- Datum: the pivot axis of a rocking wheel carrier, x forward, z up. The part is the carrier's upright rib.
- It holds the pivot's hub, a steel tube of 26 mm outside diameter, at the datum.
- It stands on a steel strip 27.5 x 10 mm, whose top is at z = -29.
- Drive wheel at x = -124, pushing up with as much as 1,000 N; caster at x = 73.
- A gas spring's rod presses down at x = -74, z = -12, with up to 310 N.
- A damper's eye is pinned by an M6 shoulder screw at x = -94, z = -19, with up to 800 N.
- A buffer of 20 mm diameter hangs at x = -48, its face at z = 15. It must be met squarely enough to stop the swing at 7.5°.
- The carrier moves in a fork 30 mm wide.
- 4,000 pieces a year.

Without a rib, the strip alone would carry 1,000 N x 124 mm at the pivot, which is 271 MPa in a 27.5 x 10 section. The rib adds height where the moment is, and can fall away towards both ends.

I cut it from 10 mm S355 by laser and weld it to strip and hub. It rises to z = 20 around the hub, leaving 7 mm of steel above the tube. Behind that comes a flat step at z = 7.3, which reaches the buffer's face when the carrier has swung 7.5°. The tail then drops to z = -12, where the spring's rod rests on its edge. At the foot of that drop, rib and strip together see about 40 MPa.

The tail runs 9 mm past the damper's eye, whose hole is tapped M6 through the full thickness, so no nut is needed in the narrow fork. Forward, the rib tapers to 8 mm above the caster.

The model, in build123d:

```python
"""The wheel carrier's rib, drawn lying flat: the origin is on the pivot's axis, x points forward, y is the brief's z, and the thickness runs along z.
It stands on the strip. Its tail carries the damper's eye and meets the gas spring, and the step before that meets the buffer."""

from math import cos, radians, sin, tan
from build123d import *

CHASSIS_Z = 43
CHASSIS_T = 5
CHASSIS_TOP = CHASSIS_Z + CHASSIS_T
WHEEL_D = 150
AXLE_FLATS = 12
AXLE_Z = WHEEL_D / 2
CASTER_X = (173, -180)
CASTER_H = AXLE_Z + AXLE_FLATS / 2
BOGIE_X = 100
BOGIE_Z = 120
BOGIE_SWING = 7.5
BOGIE_T = 10
BOGIE_HUB_D = 26
BOGIE_BUFFER = (20, 25)
PERCH_Z = 160
SPRING_Z = 108
DAMPER_EYE = (6, 101)
CUT = Mode.SUBTRACT


def circles(points, d, mode=CUT):
    with Locations(*points):
        Circle(d / 2, mode=mode)


def rounded(points, radii=0):
    """A polygon with a radius at each corner."""
    radii = radii if isinstance(radii, (list, tuple)) else [radii] * len(points)
    corners = [Vector(*p) for p in points]
    turns = []
    for before, corner, after, r in zip(corners[-1:] + corners, corners, corners[1:] + corners[:1], radii):
        a, b = (before - corner).normalized(), (after - corner).normalized()
        half = radians(a.get_angle(b)) / 2
        turns.append([corner + a * (r / tan(half)), corner + (a + b).normalized() * (r / sin(half) - r), corner + b * (r / tan(half))] if r else [corner])
    edges = []
    for turn, following in zip(turns, turns[1:] + turns[:1]):
        edges += [Edge.make_three_point_arc(*turn)] if len(turn) == 3 else []
        edges += [Edge.make_line(turn[-1], following[0])] if (turn[-1] - following[0]).length > 1e-6 else []
    face = Face(Wire(edges))
    return face if face.normal_at().Z > 0 else -face


BOGIE_STOP = (BOGIE_Z - (BOGIE_Z - CASTER_H) / cos(radians(BOGIE_SWING)) - CHASSIS_TOP - BOGIE_BUFFER[1]) / tan(radians(BOGIE_SWING))

foot, toe, eye, swing = CASTER_H + BOGIE_T - BOGIE_Z, CASTER_X[0] - BOGIE_X, Vector(DAMPER_EYE) - (BOGIE_X, BOGIE_Z), radians(BOGIE_SWING)
tail, step, crest = SPRING_Z - BOGIE_Z, (PERCH_Z - BOGIE_BUFFER[1] - BOGIE_Z - BOGIE_STOP * tan(swing)) * cos(swing), BOGIE_HUB_D / 2 + 7
outline = [(eye.X - 9, foot), (toe, foot), (toe, foot + 8), (crest + 14, foot + 20), (crest - 2, crest), (4 - crest, crest), (-crest - 12, step), (-BOGIE_STOP - 4, step), (-BOGIE_STOP - 7, tail), (eye.X - 9, tail)]
with BuildPart() as web:
    with BuildSketch():
        add(rounded(outline, [0, 0, 3, 20, 15, 15, 10, 2, 3, 6]))
        circles([(0, 0)], BOGIE_HUB_D)
        circles([eye], 6)
    extrude(amount=BOGIE_T)

result = web.part
```
